A prosthetic thumb holds cards and pencils by pressing them against the side of the index finger. This part is its outer link. Axes from its pivot: x back toward the hand, z out of the thumb's back, y along the hinge, right-handed.

- At the pinch, the index's flat side lies within 1 mm of the point (−38.5, 0, −8.5). The thumb's contact must face along (−0.45, 0.37, −0.81).
- Inner link: a 6 mm tongue on a 5 mm pin (15 mm between its heads), rounded and reaching up to 7.5 mm from the pivot, flat underside at z = −6.5 when in line, upright shoulders at x = 4.2, z = 5.6 to 7.5.
- Joint: opens to 15° below the link's line, closes by up to 60°, stopped at both ends.
- A 1 mm closing cord enters at z = −3.1 and a 1.5 mm opening elastic at z = 4.8. Both are tied off here and must be easy to retie.
- Loads: a pinch of about 5 N, and a 30 N knock from below, 29 mm from the pivot.
- One per hand, 50 a year.

A rounded end would touch the index at one point and let a card pivot. So the end is cut off as a flat, square to the direction given, and carries 32 small teeth in six rows, 2 mm apart. Its edges are broken by 0.7 mm.

A bar with a fixed 36° bend, 28.5 mm from the pivot, brings that flat to the index. The bar is 15 mm wide at its fork, whose 6.4 mm slot takes the tongue with 0.2 mm of play a side. The bore is drilled to 5.1 mm through both cheeks at once, because slack here would let the pinch slide sideways.

The fork's upper corners stop the joint when open, and two chins in its slot stop it at 60°. Cord and elastic meet in a 3.4 mm well and are knotted together on the back.

Printed in ABS on its back, the part has its teeth facing up. Past the bend its back rises from the bed at only 36°, so it needs support there, to be cleared from the well's mouth.

The part in build123d (millimetres):

```python
"""Thumb tip. Its end is a flat, toothed pad, slanted to lie square on the side of the index."""

from math import cos, radians, tan
from build123d import *

THUMB_SHANK = 28.5
TIP_DROOP = 15
TIP_TRAVEL = 60
PIVOT_BORE = 5.3
DIGIT_BORE = 5.1  # close, so that index and thumb don't give way sideways in the pinch
LEAD_IN = 0.4
PASSAGE_D = 2.2
TENDON_Z, ELASTIC_Z = -3.1, 4.8  # from the line of a digit's pivots
CORD_GROOVE_W = 2.4  # the closing cord's open way between the chins
TURN_R = 3.5
MOUTH_TURN = 60
DIGIT_W = 15
DIGIT_BOTTOM = -6.5
SLOT_W = 6.4
SLOT_R = 7.9
FORK_R = 6.5
SHOULDER_BACK = 4.2
TIP_MOUTH = 14
TIP_TOP, TIP_BEND, BEND_FACET, TIP_CHAMFER, PAD_R = 7, 36, 2.4, 2.2, 3.8
TIP_ROWS = [(7, 14.6, 0, 12.8, 4.8), (15, 13.6, 0, 12.4, 4.6), (18, 12, 0.2, 10.6, 4.4), (20, 8, 1, 8, 3.2)]  # past the bend: width, back, pad, pad radius
FORK_END, CHANNEL_END, CHANNEL_W = 4.5, 14, 2.6
CHIN_FROM, CHIN_TOP = 2.8, -2  # the closing stop in the fork's slot
WELL_AT, WELL_D, WELL_DEPTH = 7.5, 3.4, 9.4
TOOTH_D, TOOTH_H, TOOTH_PITCH, TOOTH_ANGLES = 1.9, 0.6, 2, (0, 28, 56)
THUMB_TOOTH_ROWS = 3
SHANK_TOOTH_ROWS = 5
SHANK_TEETH_FROM = 5.5
SHANK_TEETH_Y = [(k - 1.5) * TOOTH_PITCH for k in range(4)]
THUMB_ROWS = [TIP_ROWS[0], (24, 12.6, 0, 12, 4.4)]
PINCH_AT, PINCH_LEAN, PINCH_TURN, PINCH_EDGE = (-17.2, 0, -6.6), 25, 22, 0.7  # the thumb's end pad, from the bend
PINCH_TEETH = (4, 6, 6, 6, 6, 4)  # in each row of that pad


def between(a, b, share):
    return a + (b - a) * share


def across(x):
    """The plane square to the limb at x, drawn in (y, z)."""
    return Plane.YZ.offset(x)


def outline(corners, plane):
    """A polygon of corners (u, v, radius) on a plane."""
    with BuildSketch(plane) as sketch:
        Polygon(*[corner[:2] for corner in corners], align=None)
        for u, v, radius in corners:
            if radius:
                fillet(sketch.vertices().sort_by_distance((u, v, 0))[0], radius)
    return sketch.sketch


def both_sides(half):
    """Corners of the +Y side, followed by their mirror images."""
    return half + [(-y, z, radius) for y, z, radius in reversed(half) if y]


def way_through(points, radius):
    with BuildLine() as way:
        if len(points) > 2:
            FilletPolyline(*points, radius=radius)
        else:
            Line(*points)
    return way.wire()


def passage(*points, d=PASSAGE_D, radius=TURN_R):
    """A cord's tunnel through points, with rounded turns."""
    with BuildPart() as tunnel:
        with BuildSketch(Plane(points[0], z_dir=Vector(points[1]) - Vector(points[0]))):
            Circle(d / 2)
        sweep(path=way_through(points, radius))
    return tunnel.part


def tunnel_mouth(x, way):
    """A digit's tendon tunnel curves down where it opens toward way * X, so that its floor ends in a round."""
    return [(x + way * TURN_R / tan(radians(MOUTH_TURN)), 0, TENDON_Z - TURN_R), (x, 0, TENDON_Z)]


def pivot_bore(x, z, y0, y1, d=PIVOT_BORE):
    """A running bore for a binding post, with a lead-in at both mouths."""
    r, mouth = d / 2, d / 2 + 2 * LEAD_IN
    with BuildPart() as bore:
        with BuildSketch():
            Polygon((0, y0 - LEAD_IN), (mouth, y0 - LEAD_IN), (r, y0 + LEAD_IN), (r, y1 - LEAD_IN), (mouth, y1 + LEAD_IN), (0, y1 + LEAD_IN), align=None)
        revolve(axis=Axis.Y)
    return Pos(x, 0, z) * bore.part


def drooped(points, angle):
    """Points (x, z) about a pivot, as seen from a piece that droops by angle."""
    return [tuple(Vector(point).rotate(Axis.Z, -angle))[:2] for point in points]


def tip_section(plane, width, back, pad, pad_r):
    """A fingertip's section, measured down from its back: chamfered above, round below."""
    half = width / 2
    return outline(both_sides([(half, -pad, pad_r), (half, -back - TIP_CHAMFER, 1), (half - TIP_CHAMFER, -back, 1)]), plane)


def tip_bend(shank):
    """The frame on a fingertip's back at its bend; the end lies toward -X."""
    return Pos(-shank, 0, TIP_TOP) * Rot(0, -TIP_BEND, 0)


def well(shank, depth):
    """A point on the axis of the hole in which both cords meet, under their knot."""
    return (tip_bend(shank) * Pos(-WELL_AT, 0, -depth)).position


def tooth_seats(shank, rows):
    """Rows of places round the pad, and on along the underside of the shank."""
    for row in range(rows):
        at = TIP_ROWS[0][0] + (row - 0.5) * TOOTH_PITCH
        a, b = next((a, b) for a, b in zip(TIP_ROWS, TIP_ROWS[1:]) if at <= b[0])
        _, width, _, pad, r = (between(u, v, (at - a[0]) / (b[0] - a[0])) for u, v in zip(a, b))
        yield tip_bend(shank) * Pos(-at, 0, -pad) * Rot(180, 0, 0)
        for side in (-1, 1):
            for angle in TOOTH_ANGLES:
                yield tip_bend(shank) * Pos(-at, side * (width / 2 - r), r - pad) * Rot(180 + side * angle, 0, 0) * Pos(Z=r)
    for row in range(SHANK_TOOTH_ROWS):
        for y in SHANK_TEETH_Y:
            yield Pos(SHANK_TEETH_FROM + row * TOOTH_PITCH - shank, y, DIGIT_BOTTOM) * Rot(180, 0, 0)


def tip(shank, rows, tooth_rows):
    """A digit's outer link: a forked bar with a fixed bend and a toothed pad. Origin on its pivot."""
    height, bend = TIP_TOP - DIGIT_BOTTOM, tip_bend(shank)
    lean = radians(TIP_BEND / 2)
    drop = BEND_FACET / 2 * tan(lean)
    mitre = Plane(bend * Rot(0, TIP_BEND / 2, 0) * Plane.YZ.location)
    end = [(Plane(bend * across(-at).location), *sizes) for at, *sizes in rows]
    horn = drooped([(SHOULDER_BACK, 0), (SHOULDER_BACK, height)], TIP_DROOP)
    with BuildPart() as part:
        loft([tip_section(Plane(Pos(SLOT_R, 0, TIP_TOP) * Plane.YZ.location), DIGIT_W, 0, height, PAD_R),
              *[tip_section(mitre.offset(way * BEND_FACET / 2), DIGIT_W, drop, drop + height / cos(lean), PAD_R) for way in (1, -1)],
              *[tip_section(*row) for row in end]], ruled=True)
        # Round end of the fork, with the horns that stop on the link's shoulders
        with BuildSketch(Plane.XZ):
            Polygon((1, -height), (height, -height), (height, height), horn[1], horn[0], (1, 0), align=None)
            Circle(FORK_R, mode=Mode.SUBTRACT)
        extrude(amount=DIGIT_W, both=True, mode=Mode.SUBTRACT)
        # Fork slot
        with BuildSketch(Plane.XZ):
            Circle(SLOT_R)
            Rectangle(2 * SLOT_R, height, align=(Align.CENTER, Align.MAX))
            with Locations((-FORK_END, 0)):
                Rectangle(height, height, align=(Align.MIN, Align.MIN))
        extrude(amount=SLOT_W / 2, both=True, mode=Mode.SUBTRACT)
        # Closing stop: a chin on each side of the tendon meets the underside of the link's tongue
        near, far = map(Vector, drooped([(CHIN_FROM, DIGIT_BOTTOM), (SLOT_R, DIGIT_BOTTOM)], TIP_DROOP + TIP_TRAVEL))
        foot = between(near, far, (DIGIT_BOTTOM - near.Y) / (far.Y - near.Y))
        with BuildSketch(*[Plane.XZ.offset(side * (SLOT_W + CORD_GROOVE_W) / 4) for side in (-1, 1)]):
            Polygon((-SLOT_R, CHIN_TOP), (-SLOT_R, DIGIT_BOTTOM), foot, near, align=None)
        extrude(amount=(SLOT_W - CORD_GROOVE_W) / 4, both=True)
        # Both cords' channels and tunnels, and the knot well. The tendon's lever grows to 10 mm as the joint bends, so the tip hooks round its load
        with Locations((0, 0, TENDON_Z)):
            Box(TIP_MOUTH, CORD_GROOVE_W, height, align=(Align.MAX, Align.CENTER, Align.MAX), mode=Mode.SUBTRACT)
        with Locations((0, 0, ELASTIC_Z - CHANNEL_W / 2 - 0.2)):
            Box(CHANNEL_END, CHANNEL_W, height, align=(Align.MAX, Align.CENTER, Align.MIN), mode=Mode.SUBTRACT)
        add(passage(well(shank, -1), well(shank, WELL_DEPTH), d=WELL_D), mode=Mode.SUBTRACT)
        add(passage((1 - CHANNEL_END, 0, ELASTIC_Z), well(shank, WELL_DEPTH / 3)), mode=Mode.SUBTRACT)
        add(passage(*tunnel_mouth(-TIP_MOUTH, 1), well(shank, WELL_DEPTH - PASSAGE_D)), mode=Mode.SUBTRACT)
        # Grip teeth, half sunk in the pad
        with Locations(*tooth_seats(shank, tooth_rows)):
            Cone(TOOTH_D / 2, TOOTH_D / 5, 2 * TOOTH_H)
        add(pivot_bore(0, 0, -DIGIT_W / 2, DIGIT_W / 2, DIGIT_BORE), mode=Mode.SUBTRACT)
    return part.part


pad = tip_bend(THUMB_SHANK) * Pos(PINCH_AT) * Rot(Y=-90 - PINCH_LEAN) * Rot(X=-PINCH_TURN)
with BuildPart() as part:
    add(tip(THUMB_SHANK, THUMB_ROWS, THUMB_TOOTH_ROWS))
    split(bisect_by=Plane(pad), keep=Keep.BOTTOM)
    chamfer(part.faces().sort_by_distance(pad.position)[0].edges(), PINCH_EDGE)
    for row, count in enumerate(PINCH_TEETH):
        with Locations(pad * Pos(X=(row - (len(PINCH_TEETH) - 1) / 2) * TOOTH_PITCH)), GridLocations(0, TOOTH_PITCH, 1, count):
            Cone(TOOTH_D / 2, TOOTH_D / 5, 2 * TOOTH_H)

result = part.part
```
